The hook that holds a high-voltage breaker closed turns through 18° on this shaft, and is fixed to it. Measured from the front bearing's outer face, the two roller bearings, of 30 mm bore, lie at 0 to 16 mm and 119 to 135 mm; the hook's 40 mm bore reaches from 48 to 94 mm, and its load of 29 kN acts at 83 mm. The hook's turning moment is held by another lever, so the shaft transmits no torque. It works in a heated cabinet for 10,000 operations, and 300 are made a year.

This is a beam, not a drive shaft. Between bearing centres 119 mm apart, 29 kN at 75 and 44 mm from them gives 29,000 × 75 × 44 / 119 = 804 N m. On the 40 mm seat that is 128 MPa, easy for heat-treated 42CrMo4.

With no torque to pass, I leave out a keyway, which would weaken the most loaded section. The hook is shrunk onto a seat 0.04 mm oversize, against a 48 mm collar behind it, with a circlip groove in front. The shaft ahead of the seat is only 38 mm, so the hot hook slides on freely.

The 30 mm journals have relief grooves at their shoulders, so the grinding wheel can run out. The shaft is turned from bar, then ground on both journals and the seat. The seat has the journals' groove at its collar too, 3.5 mm long and 0.7 mm deep: in a sharp corner there, the wheel couldn't finish the seat and the hook couldn't bed. That leaves 38.6 mm, at about 110 MPa.

The model, in OpenSCAD:

```openscad
// Trip shaft. The Trip hook is shrunk on against its collar; no torque passes.
// It lies along y, with the front bearing's outer face at y = 6.

$fn = 96;

// DIN 471 circlip for a 40 mm shaft: groove, thickness
CIRCLIP_GROOVE_D = 37.5;
CIRCLIP_T = 1.75;

// NUP 206 bearing: bore, width
bore = 30;
width = 16;

SHRINK_FIT = 0.04;
BEARING_FIT = 0.02;

// beside a ground diameter's shoulder
RELIEF_L = 3.5;
RELIEF_DEPTH = 0.7;
RELIEF_R = 0.6;

PLATE_Y = 125;
BEARING_LIP = 6;
HOOK_Y = 78;
HOOK_T = 22;
HOOK_HUB_L = 24;
HOOK_SEAT_D = 40;
TRIP_COLLAR_D = 48;
CHAMFER = 1;

// The profile from a ground diameter, which lies that way of its shoulder, down to the shoulder's root.
function relief(radius, shoulder, way) = [
    [radius, shoulder + way * RELIEF_L],
    [radius - RELIEF_DEPTH, shoulder + way * RELIEF_L / 3],
    for (a = [0 : 7.5 : 90])
        [radius - RELIEF_DEPTH + RELIEF_R * (1 + cos(180 + way * a)),
         shoulder + way * RELIEF_R + RELIEF_R * sin(180 + way * a)]
];

function reversed(points) = [for (i = [len(points) - 1 : -1 : 0]) points[i]];

// Of a journal under its bearing.
function seat_radius(diameter) =
    (diameter + (diameter > 30 ? BEARING_FIT : BEARING_FIT / 2)) / 2;

journal_r = seat_radius(bore);
seat_r = (HOOK_SEAT_D + SHRINK_FIT) / 2;
shoulder_r = HOOK_SEAT_D / 2 - 1;
collar_r = TRIP_COLLAR_D / 2;

front = BEARING_LIP - 1;
shoulder = BEARING_LIP + width;
hub = HOOK_Y - HOOK_HUB_L;
collar = HOOK_Y + HOOK_T;
end = PLATE_Y + width + 1;

// Half section: radius, length
module shaft_profile() {
    polygon(concat(
        [
            [0, front],
            [journal_r - CHAMFER, front],
            [journal_r, front + CHAMFER]
        ],
        relief(journal_r, shoulder, -1),
        [
            [shoulder_r, shoulder],
            [shoulder_r, hub - 10],
            [seat_r, hub - 7]
        ],
        relief(seat_r, collar, -1),
        [
            [collar_r, collar],
            [collar_r, collar + 10],
            [shoulder_r, PLATE_Y - 3],
            [shoulder_r, PLATE_Y]
        ],
        reversed(relief(journal_r, PLATE_Y, 1)),
        [
            [journal_r, end - CHAMFER],
            [journal_r - CHAMFER, end],
            [0, end]
        ]
    ));
}

module circlip_groove(diameter, at) {
    translate([CIRCLIP_GROOVE_D / 2, at - CIRCLIP_T - 0.1])
        square([diameter, CIRCLIP_T + 0.1]);
}

module shaft() {
    rotate([-90, 0, 0])
        rotate_extrude()
            difference() {
                shaft_profile();
                circlip_groove(HOOK_SEAT_D, hub);
            }
}

shaft();
```
